The thumb of an air-driven glove gets its air through a soft tube, 5 mm outside and 3 mm bore, which comes from the back of the hand, square to the thumb. This part turns the air into the thumb's first bellows. It is held in a mount 16 mm long with 1.1 mm end walls, 13.16 mm holes in both and a 15.4 mm wide room between, 13.6 mm over its middle 6 mm. From the mount's middle, the bellows' neck lies 3 to 8 mm forward: 12.4 mm bore, 11.7 mm over the last 2.2 mm, 0.4 mm wall. Behind the mount only 10 mm is free before the ball of the thumb, and the tube shouldn't be bent tighter than a 10 mm radius. Air runs from -0.6 to +1.3 bar. 20,000 are needed a year.

A straight tail would need its own length plus a 10 mm tube bend, more than the 10 mm free behind the mount. So the turn is made in the fitting: a 6 mm round body leaves the mount and ends 6.6 mm behind it, and the tail stands on it at 90°.

In the mount, a 15 mm flange bears on the rear wall against the air's push. The spigot's 12.74 mm ring stretches the neck's 11.7 mm end by 9% and seals it.

The tail is 6 mm long and 3.3 mm across, with a 3.6 mm barb for the 3 mm tube. Its bore is 1.3 mm wide where it meets a main bore of 2.6 to 2.8 mm.

The piece is injection-moulded in ABS, parted in the plane of both bores, with a slide for each. The larger slide also forms the spigot's outside from its tip to the crest of the sealing ring, so the halves' parting line ends there and doesn't cross the crest. With no draft over the 8.2 mm of the tail's bore, its slide would drag. So the bore widens from 1.3 mm at the main bore to 1.45 mm at the tail's tip, half a degree a side.

The part in CadQuery (millimetres):

```python
"""Elbow. The thumb's nipple, which turns its tube toward the back of the hand."""

import cadquery as cq

MOUNT_L = 16
WALL = 1.1
INSIDE_R = 0.5
ROOT_D = 13.2
SKIN = 0.4
BORE_D = ROOT_D - 2 * SKIN
NECK_D, NECK_L = ROOT_D, 5
SEAL_D = 12.5  # outside of the neck's narrower end before it is fitted; it seals by its stretch over the spigot
SPIGOT_D, SPIGOT_L, SPIGOT_BORE, COLLAR_D = BORE_D + 0.04, NECK_L + 0.5, 10.4, 13.3  # a spigot reaches through the mount's end wall
NOSE_D = SEAL_D - 2 * SKIN - 0.2  # its tip enters the unstretched neck
SEAT_D = NECK_D - 0.04  # that wall squeezes the neck onto it by a tenth of its thickness
FLANGE_D, FLANGE_L = 15, 1.2  # a nipple bears with it on the root mount's rear wall
TUBE_BORE = 3
TAIL_L, TAIL_GRIP, BARB, TAIL_WALL = 6, 0.3, 0.15, 1
TAIL_ROOT = 0.3  # the radius at the foot of a moulded tail
ELBOW_X = 11.5


def turned(*profile):
    """A round piece about X, from points (x, diameter) or (x, diameter, radius of that corner)."""
    points = [(x, d / 2) for x, d, *_ in profile]
    section = cq.Sketch().polygon([*points, points[0]])
    for x, d, radius in (point for point in profile if len(point) > 2):
        corner = cq.selectors.NearestToPointSelector((x, d / 2, 0))
        section = section.vertices(corner).fillet(radius).reset()
    return cq.Workplane("XY").placeSketch(section).revolve(360, (0, 0, 0), (1, 0, 0))


def spigot(x):
    """The profile of a spigot for a bellows' neck, from its tip over a sealing ring, which stretches the neck's end, back to its shoulder at x."""
    ring = x + 1
    return [(x + SPIGOT_L, NOSE_D), (x + NECK_L, SPIGOT_D - 0.02), (ring + 0.8, SPIGOT_D + 0.04), (ring, SPIGOT_D + 2 * BARB), (ring - 0.4, SPIGOT_D + 0.04), (x, SPIGOT_D + 0.06, 0.2)]


def tail(x, bore=TUBE_BORE, root=0):
    """The profile of a barbed tail for a tube of that bore, from its root at x to its tip toward -x."""
    d = bore + TAIL_GRIP
    return [(x, d, root) if root else (x, d), (x - TAIL_L + 2.5, d), (x - TAIL_L + 2.4, d + 2 * BARB), (x - TAIL_L, d - 0.1)]


def tail_bore(bore=TUBE_BORE):
    return bore + TAIL_GRIP - 2 * TAIL_WALL


SHOULDER = MOUNT_L / 2 - NECK_L
STOP = MOUNT_L / 2 - WALL - 0.2
NIPPLE_BODY = [*spigot(SHOULDER), (SHOULDER, COLLAR_D), (FLANGE_L + 0.3 - STOP, COLLAR_D - 0.2), (FLANGE_L - STOP, FLANGE_D), (0.1 - STOP, FLANGE_D),
               (-STOP, SEAT_D - 0.2), (0.4 - MOUNT_L / 2, SEAT_D - 0.3)]
NIPPLE_ROOM = [(SHOULDER + SPIGOT_L, SPIGOT_BORE), (-STOP + 0.5, SPIGOT_BORE - 0.3, INSIDE_R)]
ELBOW_D = 6


def on_elbow(piece):
    """Turns a piece made about X to the place of the elbow's tail."""
    return piece.rotate((0, 0, 0), (0, 0, 1), -90).translate((-ELBOW_X, ELBOW_D / 2 + 0.5, 0))


def elbow_cores():
    main = turned((SHOULDER + SPIGOT_L + 0.01, 0), (SHOULDER + SPIGOT_L + 0.01, SPIGOT_BORE), *NIPPLE_ROOM, (-STOP + 0.5, 2.8), (-ELBOW_X - 1.4, 2.6), (-ELBOW_X - 1.4, 0))
    root, tip, wide = ELBOW_D / 2 + 0.5, -TAIL_L, tail_bore() + 0.15
    pin = turned((root, 0), (root, tail_bore() - 0.02), (tip, wide), (tip - 1, wide), (tip - 1, 0))  # half a degree of draft a side; tail_bore() wide at the main bore's wall
    return main, on_elbow(pin)


end = -ELBOW_X - ELBOW_D / 2
body = turned((SHOULDER + SPIGOT_L, 0), *NIPPLE_BODY, (-MOUNT_L / 2 - 0.2, ELBOW_D), (end + 0.5, ELBOW_D), (end, ELBOW_D - 1.5), (end - 0.1, 0))
branch = on_elbow(turned((ELBOW_D / 2, 0), (ELBOW_D / 2, 4.6), (0.1, 4.6), *tail(0, root=TAIL_ROOT), (-TAIL_L, 0)))
main, pin = elbow_cores()

result = body.union(branch).cut(main).cut(pin)
```
